Draughts and splashes would get under a bench balance's pan without a frame round it, which must never touch the pan and must lift off by hand for wiping with water or 70% ethanol. In mm from the deck's surface under the pan's middle (x right, y rearward, z up), the pan is 201 deep, 178 wide in front and 165 behind, reaches from z 13.5 to 22.5 and can sink by 1.4 when overloaded. The frame stands on the deck, which is flat back to y 112, and over a shield plate with a flange 12 high along each side, 4.1 outside the pan and interrupted from y -10.5 to 10.5, which should keep it from shifting fore and aft; it bears no load but its own weight, and we need 4,000 a year.

With no load to carry, the frame can be light, and at 4,000 a year a mould pays. I chose ABS with walls of 1.7 to 2.2 mm; how it stands repeated wiping with ethanol is still to be tested.

The opening clears the pan by 4.5 mm at the sides and 5 mm at the ends. The frame therefore stays off the pan and lifts straight up past it. Its top lies at z 14.5, 1 mm higher than the pan's lower edge, so a level draught has no straight way in. From a rim 2.5 mm wide the outside slopes outward and sheds liquid away from the pan.

It stands on eight ribs that hold its lower edge 1 mm off the deck, so liquid beneath can run out. Four of them fit the gaps in the shield's flanges with 0.3 mm of play and hold the frame fore and aft. The ribs are 1.4 mm thick where they join the wall. That is 68% of the wall at the sides and rear and 81% at the front, and above about 60% ABS tends to show sink marks outside. Before the mould is made, the two front ribs must come down to 1 mm and the other six to 1.2 mm, with the four at the sides moved 0.1 mm toward the ends of their gaps to keep the play.

The part in CadQuery (millimetres):

```python
"""Surround. Its origin lies on the bench under the pan's middle, 73.5 below the deck's surface."""

import cadquery as cq

DECK = 73.5
PAN_FRONT, PAN_REAR, PAN_DEPTH, PAN_BOW, PAN_CORNER = 178, 165, 201, 2.5, 5
SURROUND_TOP, SURROUND_GAP, SURROUND_RIM, SURROUND_WALL, SURROUND_LIFT, SURROUND_FOOT, SURROUND_APRON = 88, 4.5, 2.5, 2.2, 1, 11.5, 5
SHIELD_NOTCH = 21


def lofted(*levels):
    """A ruled solid through (z, outline) levels."""
    wires = [outline.moved(cq.Location((0, 0, z))) for z, outline in levels]
    return cq.Workplane(obj=cq.Solid.makeLoft(wires, True))


def trapezoid(front, rear, y_front, y_rear, bow_front, bow_rear, corner):
    """An outline with straight sides and bowed ends."""
    a, b, c, d = (-front / 2, y_front), (front / 2, y_front), (rear / 2, y_rear), (-rear / 2, y_rear)
    outline = (
        cq.Workplane("XY")
        .moveTo(*a)
        .threePointArc((0, y_front - bow_front), b)
        .lineTo(*c)
        .threePointArc((0, y_rear + bow_rear), d)
        .close()
        .val()
    )
    return outline.fillet2D(corner, outline.Vertices())


def pan_plan(side=0, end=None, corner=None, front=0):
    """The pan's outline, grown at the sides and the ends, and further at the front."""
    y = PAN_DEPTH / 2 - PAN_BOW + (side if end is None else end)
    return trapezoid(PAN_FRONT + 2 * side, PAN_REAR + 2 * side, -y - front, y, PAN_BOW, PAN_BOW, corner or PAN_CORNER + side)


def surround_body(inset=0):
    rim = SURROUND_GAP + SURROUND_RIM - inset
    hem = [(DECK + SURROUND_LIFT + z, pan_plan(SURROUND_FOOT - i, SURROUND_FOOT + 0.5 - i, 9 - i, SURROUND_APRON)) for z, i in ((0, inset), (1.5, inset + 0.05))]
    return lofted(*hem, (SURROUND_TOP, pan_plan(rim, rim + 0.5, 5 - inset)))


def below(z):
    """The space between the ground and z."""
    return cq.Workplane("XY").box(300, 300, z, centered=(True, True, False))


under = SURROUND_TOP - SURROUND_WALL
# it stands on eight ribs; those at the sides lie in the shield's notches
ribs = (
    cq.Workplane("XY", origin=(0, 0, under))
    .rarray((PAN_FRONT + PAN_REAR) / 2 + 13, SHIELD_NOTCH - 2, 2, 2)
    .rect(7, 1.4)
    .rarray(100, PAN_DEPTH + 13.5, 2, 2)
    .rect(1.4, 4)
    .extrude(DECK - under, taper=0.7)
)
cavity = surround_body(SURROUND_WALL).intersect(below(under)).cut(ribs)
feet = ribs.intersect(below(DECK + SURROUND_LIFT))
opening = lofted(
    (under, pan_plan(SURROUND_GAP, SURROUND_GAP + 0.5, 2.5)),
    (SURROUND_TOP + 1, pan_plan(SURROUND_GAP + 0.1, SURROUND_GAP + 0.6, 2.6)),
)

result = (
    surround_body()
    .faces(">Z")
    .edges()
    .fillet(1.2)
    .cut(cavity)
    .union(feet)
    .cut(opening)
)
```
